Soft foam feet on the round 10 mm skids of a drone would creep along them in use, so a keeper is needed at both ends of each foot, 2,400 a year in all. The foot is 21 mm across with a flat end face 19 mm across, and the keeper must stand clear of the ground, which the unloaded foot touches at 10.5 mm from the skid's axis. It goes on by hand over the skid's open end, has to hold without tools or glue, and lives outdoors in sun and on wet grass.

A flat rubber washer holds by its own stretch. The hole is 9.5 mm on a 10 mm skid, a stretch of 5%, which grips and still goes on by hand.

The outside is 19 mm, so the ring backs the whole flat end of the foot. Stretched over the skid it grows to about 19.3 mm, and stands about 0.85 mm clear of the ground while the foot is unloaded. It is 2 mm thick.

EPDM stands sun and water well. At 2,400 a year a steel-rule die cuts the rings from sheet, so the shape has no steps or chamfers, and both faces are alike. It cannot be fitted the wrong way round.

The part in build123d (millimetres):

```python
"""Skid ring. Stretched over the skid at each end of a foam foot, it keeps the foot in place."""

from build123d import *

PLATE = 2
SKID_D = 10
SKID_RING = (19, 2)


def holes(spots, d):
    """Round holes in the sketch that is being drawn."""
    with Locations(*spots):
        Circle(d / 2, mode=Mode.SUBTRACT)


def flat(outline, thickness=PLATE):
    with BuildPart() as piece:
        extrude(outline, amount=thickness / 2, both=True)
    return piece.part


with BuildSketch() as washer:
    Circle(SKID_RING[0] / 2)
    holes([(0, 0)], SKID_D - 0.5)

result = flat(washer.sketch, SKID_RING[1])
```
